A fingertip on the side of a toy aircraft must reach a small recording switch inside, through a part that cannot fall out. Measured from the inner face of the shell's guide, the outer skin is 1.6 mm outward, the switch's stem waits 0.9 mm inward and the circuit board's edge 1.4 mm inward; the guide is a round 2.4 mm hole, the flat round it is 3.4 mm wide, and the part goes in from inside before the board. The switch needs 1.6 N, returns by its own spring and ends the stroke itself after 0.4 mm at most. We need 200,000 a year.

Since the switch supplies both the spring and the stop, a plain plunger is enough: a stem with a flange, injection moulded in ABS.

The 2.2 mm stem has 0.1 mm of play all round in its guide. At 2.5 mm long it stands 0.9 mm out of the skin, and still 0.5 mm when fully pressed, so the finger never has to follow it into the hole.

The flange is 3 mm across, which overlaps the hole by 0.3 mm all round and keeps the button in. It fits the 3.4 mm flat. Its 0.9 mm thickness just fills the space to the switch, so there is no dead travel. After the full stroke it is still 0.1 mm short of the board's edge. The outer end is rounded by 0.5 mm for the finger, and the flange's back edge is bevelled.

The model, in OpenSCAD:

```openscad
// Record button. A plunger along z. Its flange keeps it in the shell, and the switch's spring pushes it out.

$fn = 96;

SWITCH_X = -7.55;
SWITCH_REACH = 1.95;
BUTTON_BACK = SWITCH_X - SWITCH_REACH;
BUTTON_D = 2.2;
BUTTON_L = 2.5;
BUTTON_FLANGE_D = 3;
BUTTON_SEAT = -10.4;

stem = BUTTON_D / 2;
flange = BUTTON_FLANGE_D / 2;
back = BUTTON_SEAT - BUTTON_BACK;

taper = 0.03;
tip_r = 0.5;
draft = atan(taper / BUTTON_L);

// Centre of the tip's rounding, tangent to the drafted side and the top
tip_y = BUTTON_L - tip_r;
tip_x = stem - taper * tip_y / BUTTON_L - tip_r / cos(draft);
steps = 24;

rotate_extrude()
    polygon(concat(
        [
            [0, back],
            [flange - 0.3, back],
            [flange - 0.02, back + 0.3],
            [flange, 0],
            [stem, 0]
        ],
        [
            for (i = [0 : steps])
                let (a = draft + (90 - draft) * i / steps)
                    [tip_x + tip_r * cos(a), tip_y + tip_r * sin(a)]
        ],
        [[0, BUTTON_L]]
    ));
```
